A child sets the fingers and thumb of a toy robot's hand, and they stay there by friction. This part is the outboard half of the right palm, the back of the hand. Its split plane passes the wrist centre and leans inboard by 0.12 mm per mm downward. In that plane lie two 2 mm steel pins: one 28 mm long, 30 mm below the wrist, for a finger root 22 mm wide; one 14 mm long, 9.5 mm below and centred 5 mm forward, for a thumb root 9.6 mm wide. A rubber ring of 1 mm cord stands 0.7 mm proud on each side of each root, and needs a light squeeze. Two 3.8 mm pegs of the forearm enter 5.5 mm above the wrist, 4.2 mm to front and rear. Two 2 x 6 mm tapping screws come through the other half and reach 3.4 mm past the split plane. The fingers open until their back meets this half, when they point 69 degrees below the palm's normal. The hand holds 25 g. 100,000 pieces a year, to be blue.

Friction is the function, so the faces beside the roots matter most. With their draft, this half's ribs stand 0.49 mm from the finger root at the pin, and 0.48 mm in front of the thumb root and 0.56 mm behind it. The thumb can slide on its pin and share its two gaps. The rings are thus squeezed by about 0.21 and 0.18 mm, and hold the setting without a spring or ratchet.

Both pins lie in half-round seats of 1.96 mm, slightly under size, so the closed palm pinches them and only the digits turn. Extra ribs shut the pins in at their ends.

The piece is an ABS moulding with a 1.7 mm wall, sprayed blue. Its mould parts on the slanting split. Two 3.95 mm holes take the forearm's pegs, so the hand needs no screw at the wrist.

Two spigots, 12 mm to each side and 21.5 mm down, align the halves. Their screws enter from the palm side, which leaves the back of the hand clean except for four knuckle marks 0.4 mm deep.

The model, in CadQuery:

```python
"""Right palm outer. From the wrist centre, X runs to the rear, Y up and Z inboard; the half is drawn with its back toward +Z, then flipped."""

import math
import cadquery as cq

DRAFT, RIB_DRAFT = 1, 0.6
SEAT = 0.1
BELOW, ABOVE = -4, 50  # ribs and bosses run between these heights, as far as the shell has room
PILOT_D, BOSS_D = 1.6, 4.2
SPIGOT_D, SPIGOT_H = 3.8, 1.2  # each boss enters the well opposite
PEG_D = 3.8
LEAD_IN = 0.4
KNUCKLE_DROP, THUMB_DROP, THUMB_Y = 30, 9.5, -5
PALM = [(-12, 11, 4), (-13.6, -1, 10), (-20, -14, 20), (-17.5, -36, 3.5), (17.5, -36, 3.5), (20, -14, 20), (13.6, -1, 10), (12, 11, 4)]
PALM_ROWS = [(3.5, 0.2, 0.2, 0.2, 0.2), (7, 0.8, 0.8, 0.6, 0.6), (10.2, 4.5, 4.5, 2.5, 2.5), (11.3, 12, 12, 12, 12)]
PALM_SWELL = [(-36, 0.6), (-26, 0.98), (-15, 1.08), (-3, 0.95), (11, 0.85)]
PALM_TILT, PALM_WALL, PALM_SCREWS, PALM_PEGS, HINGE_PIN_D = 0.12, 1.7, [(-12, -21.5), (12, -21.5)], [(-4.2, 5.5), (4.2, 5.5)], 2
KNUCKLE_MARKS = [((y, -19), (y, -26)) for y in (-11.4, -3.8, 3.8, 11.4)]
MARK_WIDTH = 4.6
FINGERS_ROOT, THUMB_ROOT = 22, 9.6
HINGE_PINS = [(0, KNUCKLE_DROP, 28), (THUMB_Y, THUMB_DROP, 14)]
SKIN_TOLERANCE = 0.03


def tan(angle):
    return math.tan(math.radians(angle))


def outline(corners, grow=0.0, z=0.0):
    """The closed wire round anticlockwise corners (x, y, radius), grown outward."""
    points = [cq.Vector(x, y, z) for x, y, _ in corners]
    pairs = list(zip(points, points[1:] + points[:1]))
    ways = [(b - a).normalized() for a, b in pairs]
    turns = [math.atan2(ways[k - 1].cross(w).z, ways[k - 1].dot(w)) for k, w in enumerate(ways)]
    legs = [c[2] * abs(math.tan(t / 2)) for c, t in zip(corners, turns)]
    room = [min(1, 0.9 * (b - a).Length / (legs[k] + legs[(k + 1) % len(legs)] + 1e-9)) for k, (a, b) in enumerate(pairs)]
    ends = []
    for k, point in enumerate(points):
        before, after, half = ways[k - 1], ways[k], turns[k] / 2
        out = (before + after).cross(cq.Vector(0, 0, 1)).normalized()
        point = point + out * (grow / math.cos(half))
        r = max(corners[k][2] * min(room[k - 1], room[k]) + math.copysign(1, half) * grow, 0.2)
        leg = r * abs(math.tan(half))
        ends.append((point - before * leg, point - out * math.copysign(r / math.cos(half) - r, half), point + after * leg))
    edges = []
    for here, following in zip(ends, ends[1:] + ends[:1]):
        edges.append(cq.Edge.makeThreePointArc(*here))
        edges.append(cq.Edge.makeLine(here[-1], following[0]))
    return cq.Wire.assembleEdges(edges)


def block(x0, x1, y0, y1, z0, z1, draft, true_at):
    """A four-sided block from z0 to z1. It narrows upward by the draft, and has its sizes at the height true_at."""

    def level(z):
        g = (true_at - z) * tan(draft)
        return [cq.Vector(x, y, z) for x, y in ((x0 - g, y0 - g), (x1 + g, y0 - g), (x1 + g, y1 + g), (x0 - g, y1 + g))]

    low, high = level(z0), level(z1)
    sides = [[low[k - 1], low[k], high[k], high[k - 1]] for k in range(4)]
    faces = [cq.Face.makeFromWires(cq.Wire.makePolygon(points, close=True)) for points in (low, high, *sides)]
    return cq.Solid.makeSolid(cq.Shell.makeShell(faces))


def pin(at, d, z0, z1, draft):
    """A round of diameter d at z0 that narrows toward z1 by the draft."""
    return cq.Solid.makeCone(d / 2, d / 2 - (z1 - z0) * tan(draft), z1 - z0, cq.Vector(at[0], at[1], z0))


def span(places, at):
    """The index of the last of the rising places that is not beyond at."""
    return sum(place <= at for place in places) - 1


def eased(table, at):
    """The value at a place, on a smooth curve through the table that never overshoots."""
    places, values = zip(*table)
    rates = [(v1 - v0) / (p1 - p0) for (p0, v0), (p1, v1) in zip(table, table[1:])]
    slopes = [rates[0], *(2 * p * q / (p + q) if p * q > 0 else 0 for p, q in zip(rates, rates[1:])), rates[-1]]
    k = min(max(span(places, at), 0), len(rates) - 1)
    h = places[k + 1] - places[k]
    t = (at - places[k]) / h
    return (1 + 2 * t) * (1 - t) ** 2 * values[k] + t * (1 - t) ** 2 * h * slopes[k] + t * t * (3 - 2 * t) * values[k + 1] + t * t * (t - 1) * h * slopes[k + 1]


def traced(corners, count):
    """Points round the outline, anticlockwise, closer together where it turns."""
    wire, fine = outline(corners), 8 * count
    points = [wire.positionAt(k / fine) for k in range(fine)]
    turns = [math.degrees((points[k] - points[k - 1]).getAngle(points[(k + 1) % fine] - points[k])) for k in range(fine)]
    weights = [500 / fine + sum(turns[(k + j) % fine] * (7 - abs(j)) for j in range(-6, 7)) / 49 for k in range(fine)]
    run = [0]
    for weight in weights:
        run.append(run[-1] + weight)
    rim = []
    for s in [run[-1] * k / count for k in range(count)]:
        k = span(run, s)
        rim.append(points[k] + (points[(k + 1) % fine] - points[k]) * ((s - run[k]) / weights[k]))
    return rim


def smooth_ring(poles):
    """Points on the closed cubic spline of these poles."""
    p, points = [pole.toTuple() for pole in poles], []
    for k in range(len(p) + 1):
        four = list(zip(*(p[(k + j) % len(p)] for j in (-1, 0, 1, 2))))
        points.append(cq.Vector(*((a + 4 * b + c) / 6 for a, b, c, _ in four)))
        points.append(cq.Vector(*((a + 23 * b + 23 * c + d) / 48 for a, b, c, d in four)))
    return points[:-1]


def pillow(corners, rows, swell, tilt=0.0, depth=0.0, count=48):
    """A sculpted half body: the outline, lofted up through rows that draw it in, and closed at the last row's height.
    swell scales its height along Y; tilt slants its seam along Y.
    It reaches a little past the seam. With a depth it is the same body that far under the skin."""
    rim = traced(corners, count)
    x0, x1 = min(p.x for p in rim), max(p.x for p in rim)
    y0, y1 = min(p.y for p in rim), max(p.y for p in rim)
    boxes = [(0, x0, x1, y0, y1)] + [(z, x0 + a, x1 - b, y0 + c, y1 - d) for z, a, b, c, d in rows]
    top, a, b, c, d = rows[-1]
    boxes.append((top, x0 + (x1 - x0) * 0.97 * a / (a + b), x1 - (x1 - x0) * 0.97 * b / (a + b), y0 + (y1 - y0) * 0.97 * c / (c + d), y1 - (y1 - y0) * 0.97 * d / (c + d)))

    def mix(a, b, t):
        return [p + (q - p) * t for p, q in zip(a, b)]

    joints = [boxes[0], *(mix(a, b, 0.5) for a, b in zip(boxes[1:-2], boxes[2:-1])), boxes[-1]]

    def box(t):
        k = min(int(t), len(joints) - 2)
        return mix(mix(joints[k], boxes[k + 1], t - k), mix(boxes[k + 1], joints[k + 1], t - k), t - k)

    def ring(t):
        z, a, b, c, d = box(t)
        flat = [(a + (p.x - x0) * (b - a) / (x1 - x0), c + (p.y - y0) * (d - c) / (y1 - y0)) for p in rim]
        return [cq.Vector(u, v, z * eased(swell, v) + tilt * v) for u, v in flat]

    rings, normals = [], []
    for t in [k / 6 for k in range(6 * (len(joints) - 1) + 1)]:
        points, higher = ring(t), ring(t + 0.001)
        normals.append([(points[(k + 1) % count] - points[k - 1]).cross(higher[k] - p).normalized().toTuple() for k, p in enumerate(points)])
        rings.append(points)
    for _ in range(4):  # evened out, so that the inside doesn't fold under a tight corner
        bands = zip([normals[0], *normals], normals, [*normals[1:], normals[-1]])
        normals = [[[sum(axis) for axis in zip(*(row[(k + j) % count] for row in band for j in (-1, 0, 1)))] for k in range(count)] for band in bands]
    rings = [[p - cq.Vector(*n).normalized() * depth for p, n in zip(points, row)] for points, row in zip(rings, normals)]
    rings[0] = [cq.Vector(p.x, p.y, tilt * p.y - 1 - 0.3 * depth) for p in rings[0]]
    middle = sum(rings[-1], cq.Vector()) * (1 / count)
    up = sum((cq.Vector(*n) for n in normals[-1]), cq.Vector()).normalized()
    rings[-1] = [p - up * (p - middle).dot(up) for p in rings[-1]]
    skin = cq.Face.makeSplineApprox([smooth_ring(points) for points in rings], tol=SKIN_TOLERANCE, minDeg=3, maxDeg=3)
    ends = [cq.Face.makeFromWires(cq.Wire.assembleEdges([edge])) for edge in skin.Edges() if edge.IsClosed()]
    return cq.Solid.makeSolid(cq.Shell.makeShell([skin, *ends]))


def palm_skin(depth=0.0):
    return cq.Workplane(obj=pillow(PALM, PALM_ROWS, PALM_SWELL, tilt=PALM_TILT, depth=depth, count=44))


def joined(solids):
    """Ribs, or openings, as one feature."""
    feature = cq.Workplane(obj=solids[0])
    for solid in solids[1:]:
        feature = feature.union(solid)
    return feature


def knuckle_mark(a, b):
    """A round-ended slot about a and b that widens upward."""
    r = MARK_WIDTH / 2
    x0, x1, y0, y1 = a[0] - r, a[0] + r, b[1] - r, a[1] + r
    corners = [(x0, y0, r), (x1, y0, r), (x1, y1, r), (x0, y1, r)]
    return cq.Solid.makeLoft([outline(corners), outline(corners, ABOVE * tan(DRAFT), ABOVE)], True)


def spigot(at):
    """A round whose tip has a lead-in."""
    z0, z1 = PALM_TILT * at[1] + 1, PALM_TILT * at[1] - SPIGOT_H
    tip = SPIGOT_D / 2 - (z0 - z1) * tan(RIB_DRAFT)
    return (
        cq.Workplane("XZ", origin=(at[0], at[1], 0))
        .polyline([(0, z0), (SPIGOT_D / 2, z0), (tip + LEAD_IN * tan(RIB_DRAFT), z1 + LEAD_IN), (tip - LEAD_IN, z1), (0, z1)])
        .close()
        .revolve(360, (0, 0, 0), (0, 1, 0))
    )


def pilot(at):
    z0, z1 = PALM_TILT * at[1] - 2, PALM_TILT * at[1] + 6
    return pin(at, PILOT_D + (z1 - z0) * tan(RIB_DRAFT), z0, z1, RIB_DRAFT)


def hinge_seat(y, drop, length):
    """The round seat of a hinge pin, which lies in the seam."""
    plane = cq.Plane(origin=(y - length / 2 - SEAT, -drop, -PALM_TILT * drop), xDir=(0, 0, -1), normal=(1, 0, 0))
    return cq.Workplane(plane).circle((HINGE_PIN_D - 0.04) / 2).extrude(length + 2 * SEAT)


# From the wrist: the root is pegged in the forearm, and the two hinge pins lie in the seam.
# The knuckle marks are shallow recesses of even depth.
marks = joined([knuckle_mark(a, b) for a, b in KNUCKLE_MARKS]).cut(palm_skin(0.4))
under_seam = (
    cq.Workplane()
    .box(300, 300, 40, centered=(True, True, False))
    .translate((0, 0, -40))
    .rotate((0, 0, 0), (1, 0, 0), math.degrees(math.atan(PALM_TILT)))
)
outer = palm_skin().cut(marks).cut(under_seam)
for at in PALM_PEGS:
    outer = outer.cut(pin(at, PEG_D + 0.15, 4, ABOVE, -RIB_DRAFT))
for at in PALM_SCREWS:
    outer = outer.union(spigot(at))

root, thumb = FINGERS_ROOT / 2 + 0.3, THUMB_ROOT / 2 + 0.4
bearer = 3.2  # the outer half closes the thumb pin's seat
bearer_x = THUMB_Y + thumb + 0.15
ribs = joined(
    [
        *(pin(at, BOSS_D, PALM_TILT * at[1] + BELOW, ABOVE, -RIB_DRAFT) for at in PALM_SCREWS),
        *(block(x - 0.75, x + 0.75, -40, 3 - KNUCKLE_DROP, -8, ABOVE, -RIB_DRAFT, 0) for x in (root + 0.9, -root - 0.9)),
        # shut the pin in
        *(block(x0, x1, -KNUCKLE_DROP - 1.9, 1.9 - KNUCKLE_DROP, -8, ABOVE, -RIB_DRAFT, 0) for x0, x1 in ((root + 1, 25), (-25, -root - 1))),
        block(bearer_x, bearer_x + bearer, -THUMB_DROP - 3, 3 - THUMB_DROP, -8, ABOVE, -RIB_DRAFT, 0),
        block(-25, THUMB_Y - thumb - 0.15, -THUMB_DROP - 2.2, 2.2 - THUMB_DROP, -8, ABOVE, -RIB_DRAFT, -8),
    ]
)

openings = joined([block(-root, root, -45, 4.8 - KNUCKLE_DROP, -8, 0.8, RIB_DRAFT, 0)])
for y, drop, length in HINGE_PINS:
    openings = openings.union(hinge_seat(y, drop, length))
for at in PALM_SCREWS:
    openings = openings.union(pilot(at))

hollow = palm_skin(PALM_WALL).cut(ribs).union(openings)

result = outer.cut(hollow).mirror("XY")
```
